- Upper shell of a toy whale's head, flooded with fresh water; trapped air must escape. 100,000 a year.
- Datum, mm: x from the nose, y from the midline, z from the keel.
- Jaw: seam at z 27.4 (x 10), 24.1 (x 28), 18.4 (x 40), then 14 from x 51.5 to 80. Sockets 4.25 wide take 2 x 8 screws from below; floors at (11, 0, 21.7), (26, ±10.4, 18), (47, ±11.9, 14.8).
- Inner box: roof at z 31, with 1.5 foam pads at x 58 and 69 to be squeezed; 3.9 nozzle at x 40, up to z 35.
- Tail ring: turns ±16° about x 84. Its 3.5 eye opens upward from a flat at z 32.8 and pulls aft with up to 48 N.
- Eyes: 1.6 stems along y at (38, ±15.55, 26.35).
- Fins: roots x 51.2 to 67.8, 4.8 thick at z 14; flanges behind, outer face y ±15.3, x 49.8 to 69.2, top z 17.3.

The seam is given, so I part the mould along it and injection mould the shell in ABS, 1.2 mm thick. Only the eye sockets lie across the pull, and each gets a side slide.

Five bosses, 4.0 mm at their flat tips, seat in the jaw's sockets and have 1.65 mm pilots for the screws. Four ribs end at z 32 and squeeze the 1.5 mm pads by 0.5 mm, which takes up the tolerances. Air passes between the ribs and leaves by two vents, 1.6 and 1.5 mm wide. The nozzle has a 4.4 mm hole. The shell is thickened behind the fins' flanges.

At the rear a tongue 6.4 x 1.8 mm carries a 3.2 mm pin, which leaves 0.3 mm of play in the eye. The 48 N acts 1.7 mm off the tongue's middle: 82 N mm over 3.2 mm³, plus tension, is about 30 MPa. The web that hangs the tongue from the crown starts at x 78, and the rim's draft leaves it 1.67 mm thick. The 48 N, 0.85 mm above the tongue's top, puts 41 N mm on 3.0 mm³, or 14 MPa. A web that started at x 78.8, one wall from the rim, would be only 0.87 mm thick and bear 50 MPa, where ABS yields at about 40. The pin's back is ramped at 30 degrees so that the ring snaps on.

CAD program (build123d, mm):

```python
"""Head top."""

import functools
import math
from bisect import bisect
from itertools import accumulate
from build123d import *

WALL = 1.2
DRAFT = 1
CORE_DRAFT = 0.6  # ribs, bosses and bores
GLUE_GAP = 0.1
BROW = [
    (1.2, 0.7, 26.8, 28.4, 27.6, 2.2, 2, 0, 3),
    (1.7, 2.3, 26.1, 29.0, 27.5, 2.3, 2, 0, 3),
    (3.2, 4.4, 25.0, 29.7, 27.3, 2.4, 2, 0.1, 3),
    (6, 6.7, 23.6, 30.5, 27.0, 2.6, 2, 0.4, 3),
    (10, 8.9, 22.0, 31.2, 26.5, 2.7, 2, 0.8, 3.5),
    (17, 11.9, 20.0, 32.0, 25.7, 2.6, 2, 1.3, 4),
    (23, 14.1, 17.5, 32.7, 24.3, 2.5, 2, 1.8, 4.3),
    (26.5, 15.5, 15.0, 33.6, 22.7, 2.4, 2, 2.6, 5.3),
    (30, 16.8, 12.5, 34.2, 20.5, 2.5, 2, 3.1, 7),
    (37, 17.9, 8.0, 34.0, 17.2, 2.8, 2, 2.4, 11.5),
    (45, 17.1, 6.0, 33.8, 15.0, 2.6, 2, 0.9, 13),
    (53, 16.9, 3.5, 33.9, 12.8, 2.5, 2, 0.5, 10),
    (65, 17.2, 3.0, 34.3, 12.5, 2.35, 2, 0.6, 7),
    (82, 17.1, 3.0, 35.0, 12.5, 2.15, 2, 0.6, 6),
]
SEAM_Z = 14
MOUTH = [(-3, 28.2), (10, 27.4), (18, 26.6), (24, 25.6), (28, 24.1), (32, 21.6), (36, 19.4), (40, 18.4), (44, 17.6), (47.5, 15.4), (51.5, SEAM_Z)]
HEAD_LENGTH = 80
FIN = [(17, 51.2, 67.8, SEAM_Z, 4.8), (18, 52.9, 66.3, 13.8, 4.2), (19.5, 54.3, 65.9, 13.3, 3.9), (22, 55.6, 67.3, 12.3, 3.6), (25.5, 56.5, 70.4, 11, 3.1), (31, 59, 71.8, 9, 2.7),
       (36, 62.8, 73.9, 7.6, 2.4), (40, 67.2, 76.7, 6.7, 2.1), (43, 72.4, 79.2, 6.1, 1.9), (44.5, 75.8, 79.6, 5.9, 1.6), (45, 77.6, 79.2, 5.9, 1.0)]
BLADE_FULLNESS = 2.8
REACH = 4  # from a link's rear rim to the next pivot
PINS = (3.2, 2.6, 2.6, 2)
END_PLAY = 0.2
PIN_BITES = (1.3, 1.2, 1.2, 0.8)
PIN_LAND, PIN_LEAD_IN = 0.4, 30  # a pin is straight in front; behind, it is straight for this depth in its eye, and then a ramp of that angle
CEILINGS = (32.8, 31.6, 30.5, 28.5)  # flats that hold the eyes
FLOORS = (2.2, 3.9, 7.8, 13.9)
TONGUE_WS, TONGUE_T = (6.4, 4.6, 4.6, 6.2), 1.8
WEB_T = 2  # at the seam's rim; the rim's draft leaves 1.67 of it above the tongue
VENTS = ((30.4, 1.6), (74.2, 1.5))  # x, diameter: air leaves the flooded head here
NOSTRIL_AT, NOSTRIL_SPLAY, NOSTRIL_LENGTH, NOSTRIL_RS, NOSTRIL_FLOOR = (33.0, 1.2), 20, 2.7, (0.65, 0.95), 33.0
NOZZLE_X = 40
NOZZLE_D = 4
EYE_AT, EYE_TILT = (38, 15.55, 26.35), 34
EYE_D = 2.8
EYE_BEVEL = 0.3
EYE_STEM_D, EYE_STEM_L = 1.6, 2
FIN_FLANGE_Y, FIN_FLANGE_T, FIN_FLANGE_LAP, FIN_FLANGE_ZS = 15.3, 1.1, 1.4, (9.6, 17.3)  # cemented in the jaw, and backed by the top
SCREW_PILOT = 1.65
SCREWS = [(11, 0, 20.5, 30.2), (26, 10.4, 16.8, 27.6), (26, -10.4, 16.8, 27.6), (47, 11.9, 13.6, 27.6), (47, -11.9, 13.6, 27.6)]  # x, y, seat, top of the boss
BOSS_D = 4.0
RIB_T, RIB_XS, RIB_Y = 1.0, (58, 69), 2.4
PAD, PAD_SQUEEZE = (5, 7, 1.5), 0.5  # foam under each pair of ribs takes up the tolerances
BOX_TOP = 31


def row_on(rows, share):
    """The row that lies that share of the way along curves which pass through the given rows and never overshoot them."""
    steps = [math.hypot(b[0] - a[0], max(abs(v - u) for u, v in zip(a[1:4], b[1:4]))) for a, b in zip(rows, rows[1:])]
    rates = [[(v - u) / h for u, v in zip(a, b)] for a, b, h in zip(rows, rows[1:], steps)]
    slopes = [rates[0], *([2 * p * q / (p + q) if p * q > 0 else 0 for p, q in zip(a, b)] for a, b in zip(rates, rates[1:])), rates[-1]]
    ends = [0, *accumulate(steps)]
    k = min(bisect(ends, share * ends[-1]), len(steps)) - 1
    h = steps[k]
    t = (share * ends[-1] - ends[k]) / h
    return tuple((1 + 2 * t) * (1 - t) ** 2 * a + t * (1 - t) ** 2 * h * p + t * t * (3 - 2 * t) * b + t * t * (t - 1) * h * q for a, b, p, q in zip(rows[k], rows[k + 1], slopes[k], slopes[k + 1]))


def even(rows, count):
    return [row_on(rows, k / (count - 1)) for k in range(count)]


def row_at(rows, x):
    low, high = 0, 1
    for _ in range(24):
        middle = (low + high) / 2
        low, high = (middle, high) if row_on(rows, middle)[0] < x else (low, middle)
    return row_on(rows, low)


def inset(rows, wall):
    """Rows one wall inside the given ones, as far as there is room."""
    inner = []
    for k, row in enumerate(rows):
        a, b = rows[max(k - 1, 0)], rows[min(k + 1, len(rows) - 1)]
        half, keel, crown = (wall * math.hypot(1, (b[i] - a[i]) / (b[0] - a[0])) for i in (1, 2, 3))
        inner.append((row[0], row[1] - half, row[2] + keel, row[3] - crown, *row[4:8], row[8] - wall / 2))
    return [r for r in inner if min(r[1], r[3] - r[4], r[4] - r[2]) > 0.9]


def skin_point(row, angle):
    """y and z of a row's outline, from -90 degrees at the keel to 90 at the crown."""
    _, half, keel, crown, mid, above, below, ridge, ridge_half = row[:9]
    c, s = math.cos(math.radians(angle)), math.sin(math.radians(angle))
    power = above if s > 0 else below
    r = (abs(c) ** power + abs(s) ** power) ** (-1 / power)
    y = half * r * c
    if s <= 0:
        return y, mid + (mid - keel) * r * s
    return y, mid + (crown - ridge - mid) * r * s + ridge * math.cos(math.pi / 2 * min(y / min(ridge_half, half), 1)) ** 2


def section(row, points):
    fine = [Vector(row[0], *skin_point(row, k / 2 - 90)) for k in range(361)]
    run = [0, *accumulate((b - a).length for a, b in zip(fine, fine[1:]))]
    spots = [(bisect(run, s := run[-1] * k / points) - 1, s) for k in range(1, points)]
    side = [fine[i] + (fine[i + 1] - fine[i]) * ((s - run[i]) / (run[i + 1] - run[i])) for i, s in spots]
    loop = [fine[0], *side, fine[-1], *(Vector(p.X, -p.Y, p.Z) for p in reversed(side))]
    shift = Vector(0, row[9] if len(row) > 9 else 0, 0)
    return Wire([Edge.make_spline([p + shift for p in loop], periodic=True, parameters=list(range(len(loop) + 1)))])


def lofted(rows, points=22):
    return Solid.make_loft([section(row, points) for row in rows])


def blade_section(y, front, back, z, thickness):
    row = (y, (back - front) / 2, z - thickness / 2, z + thickness / 2, z, BLADE_FULLNESS, BLADE_FULLNESS, 0, 1, -(front + back) / 2)
    return Plane.XY.rotated((0, 0, 90)) * section(row, 20)


@functools.cache
def brow(wall=0):
    rows = even(BROW, 42)
    return lofted(inset(rows, wall) if wall else rows, 26)


def below_mouth(lift=0):
    """All that lies under the seam between the head's shells."""
    with BuildPart() as under:
        with BuildSketch(Plane.XZ):
            with BuildLine():
                line = Spline(*[(x, z + lift) for x, z in MOUTH], tangents=((1, -0.06), (1, 0)))
                Polyline(line @ 1, (130, SEAM_Z + lift), (130, -40), (-40, -40), (-40, MOUTH[0][1] + lift), line @ 0)
            make_face()
        extrude(amount=60, both=True)
    return under.part


def rim_plane(way):
    """The rear rim of the upper (1) or lower (-1) head shell, drafted from the seam."""
    return Plane((HEAD_LENGTH, 0, SEAM_Z), x_dir=(0, 1, 0), z_dir=(1, 0, way * math.tan(math.radians(DRAFT))))


def web(rim, joint, way, skin):
    """Hangs a tongue from the crown (1) or stands it on the keel (-1)."""
    inner = (CEILINGS if way > 0 else FLOORS)[joint] - way * (END_PLAY + TONGUE_T)
    root = skin - way * 0.9
    return Solid.make_box(WEB_T, TONGUE_WS[joint], abs(root - inner), Plane((rim - WEB_T, -TONGUE_WS[joint] / 2, min(root, inner))))


def tongue(rim, joint, way):
    """Reaches under the next link's skin. A pull bears square on its straight pin; only the pin's back has a ramp, to snap the link on."""
    face, pivot, pin_r = (CEILINGS if way > 0 else FLOORS)[joint] - way * END_PLAY, rim + REACH, PINS[joint] / 2
    tip, pin_h = pivot + pin_r + 0.9, END_PLAY + PIN_BITES[joint]
    with BuildPart() as piece:
        with BuildSketch(Plane.XZ):
            thin = (tip - rim) * math.tan(math.radians(DRAFT))
            Polygon((rim - WALL, face), (tip, face), (tip, face - way * (TONGUE_T - thin)), (rim, face - way * TONGUE_T), (rim - WALL, face - way * TONGUE_T), align=None)
        extrude(amount=TONGUE_WS[joint] / 2, both=True)
        fillet(piece.edges().filter_by(Axis.Z).group_by(Axis.X)[-1], 1.8)
        with BuildSketch(Plane.XY.offset(face)):
            with Locations((pivot, 0)):
                Circle(pin_r)
        extrude(amount=way * pin_h)
        with BuildSketch(Plane.XZ):
            heel, run = face + way * (END_PLAY + PIN_LAND), 1 / math.tan(math.radians(PIN_LEAD_IN))
            Polygon((pivot + pin_r + 0.1 * run, heel - way * 0.1), (pivot + pin_r + 0.1 * run, heel + way), (pivot + pin_r - run, heel + way), align=None)
        extrude(amount=pin_r + 1, both=True, mode=Mode.SUBTRACT)
    return piece.part


def extrude_from(outline, z, amount, taper=0):
    with BuildPart() as prism:
        with BuildSketch(Plane.XY.offset(z)):
            add(outline)
        extrude(amount=amount, taper=taper)
    return prism.part


def eye_plane(side):
    """Z is the stem, straight across the head; the eye's face leans toward this plane's Y."""
    return Plane((EYE_AT[0], side * EYE_AT[1], EYE_AT[2]), x_dir=(-side, 0, 0), z_dir=(0, side, 0))


def eye_face():
    return Plane.XY.rotated((-EYE_TILT, 0, 0))


def eye_stem(d):
    return Solid.make_cylinder(d / 2, EYE_STEM_L + 1, Plane.XY.offset(-EYE_STEM_L)).split(eye_face(), Keep.BOTTOM)


def eye_socket(side):
    seat = Solid.make_cone(EYE_D / 2 - EYE_BEVEL, EYE_D / 2 - EYE_BEVEL + 1, 1, eye_face())
    return eye_plane(side) * (seat + eye_stem(EYE_STEM_D + 2 * GLUE_GAP))


def fin_flange(inward=0, grow=0):
    """The plate at the right fin's root, drafted both ways from the seam."""
    _, front, back, *_ = FIN[0]
    with BuildPart() as flange:
        with BuildSketch(Plane.XY.offset(SEAM_Z)) as plan:
            with Locations(((front + back) / 2, FIN_FLANGE_Y + grow)):
                Rectangle(back - front + 2 * (FIN_FLANGE_LAP + grow), FIN_FLANGE_T + grow + inward, align=(Align.CENTER, Align.MAX))
        extrude(plan.sketch, FIN_FLANGE_ZS[1] + 2 * grow - SEAM_Z, taper=CORE_DRAFT)
        extrude(plan.sketch, FIN_FLANGE_ZS[0] - 2 * grow - SEAM_Z, taper=CORE_DRAFT)
    return flange.part


def fin_seats(way):
    """Thicken the upper (1) or lower (-1) shell behind the flanges."""
    _, front, back, *_ = FIN[0]
    with BuildSketch() as plan:
        with Locations(*[((front + back) / 2, side * (FIN_FLANGE_Y + GLUE_GAP + 0.32)) for side in (1, -1)]):
            Rectangle(back - front + 2 * FIN_FLANGE_LAP, 0.6)
    seats = extrude_from(plan.sketch, SEAM_Z, way * (8 if way > 0 else 5), -CORE_DRAFT)
    return seats & brow(WALL / 2) if way > 0 else seats


def fin_notches():
    _, front, back, z, thickness = FIN[0]
    notch = Solid.extrude(Face(blade_section(FIN_FLANGE_Y - 1, front - GLUE_GAP, back + GLUE_GAP, z, thickness + 2 * GLUE_GAP)), (0, 4, 0))
    right = [notch, fin_flange(1, GLUE_GAP)]
    return [*right, *(cutter.mirror(Plane.XZ) for cutter in right)]


def post(x, y, tip, root, d):
    """A drafted boss of diameter d at its tip; a negative d is a bore of that size at its floor."""
    grow = abs(root - tip) * math.tan(math.radians(CORE_DRAFT))
    return Solid.make_cone(abs(d) / 2, abs(d) / 2 + grow, abs(root - tip), Plane((x, y, tip), x_dir=(1, 0, 0), z_dir=(0, 0, root - tip)))


def nostrils():
    with BuildPart() as pair:
        with BuildSketch(Plane.XY.offset(NOSTRIL_FLOOR)):
            with Locations(Pos(*NOSTRIL_AT) * Rot(0, 0, NOSTRIL_SPLAY)):
                add(teardrop(*NOSTRIL_RS, NOSTRIL_LENGTH))
            mirror(about=Plane.XZ)
        extrude(amount=3, dir=(0, 0, 1))
    return pair.part


def teardrop(first, second, length):
    """Two circles along X and their common tangents."""
    sin = (first - second) / length
    cos = math.sqrt(1 - sin * sin)
    with BuildSketch() as drop:
        with BuildLine():
            ThreePointArc((first * sin, first * cos), (-first, 0), (first * sin, -first * cos))
            ThreePointArc((length + second * sin, second * cos), (length + second, 0), (length + second * sin, -second * cos))
            for side in (1, -1):
                Line((first * sin, side * first * cos), (length + second * sin, side * second * cos))
        make_face()
    return drop.sketch


with BuildSketch() as pilot:
    Circle(SCREW_PILOT / 2)
with BuildPart() as top:
    add(brow())
    add(brow(WALL), mode=Mode.SUBTRACT)
    add(below_mouth(), mode=Mode.SUBTRACT)
    add(web(HEAD_LENGTH, 0, 1, row_at(BROW, HEAD_LENGTH)[3]))
    split(bisect_by=rim_plane(1), keep=Keep.BOTTOM)
    add(tongue(HEAD_LENGTH, 0, 1))
    for x, y, seat, root in SCREWS:
        boss = post(x, y, seat + WALL, root + 4, BOSS_D)  # its flat tip seats on the floor of the jaw's socket
        add([boss & brow(WALL / 2), boss & below_mouth()])
        add(extrude_from(pilot.sketch.moved(Pos(x, y)), seat + WALL, root - 1 - seat - WALL, CORE_DRAFT), mode=Mode.SUBTRACT)
    with BuildSketch(Plane.XY.offset(BOX_TOP + PAD[2] - PAD_SQUEEZE), mode=Mode.PRIVATE) as feet:  # hold the dry box down; air passes between them
        with Locations(*[(x, side * RIB_Y) for x in RIB_XS for side in (1, -1)]):
            Rectangle(PAD[0] + 1, RIB_T)
    add(extrude(feet.sketch, 4, taper=-CORE_DRAFT, mode=Mode.PRIVATE) & brow(WALL / 2))
    add(Solid.make_box(NOSTRIL_LENGTH + 8, 10, 3, Plane((NOSTRIL_AT[0] - 4.5, -5, NOSTRIL_FLOOR - 1))) & brow(WALL / 2))  # floor of the nostrils
    add(nostrils(), mode=Mode.SUBTRACT)
    add(fin_seats(1) - below_mouth())
    with BuildSketch(Plane.XY.offset(BOX_TOP - 0.5)):
        for x, d in (*VENTS, (NOZZLE_X, NOZZLE_D + 0.4)):
            with Locations((x, 0)):
                Circle(d / 2)
    extrude(amount=6, mode=Mode.SUBTRACT)
    add([eye_socket(1), eye_socket(-1), *fin_notches()], mode=Mode.SUBTRACT)

result = top.part
```
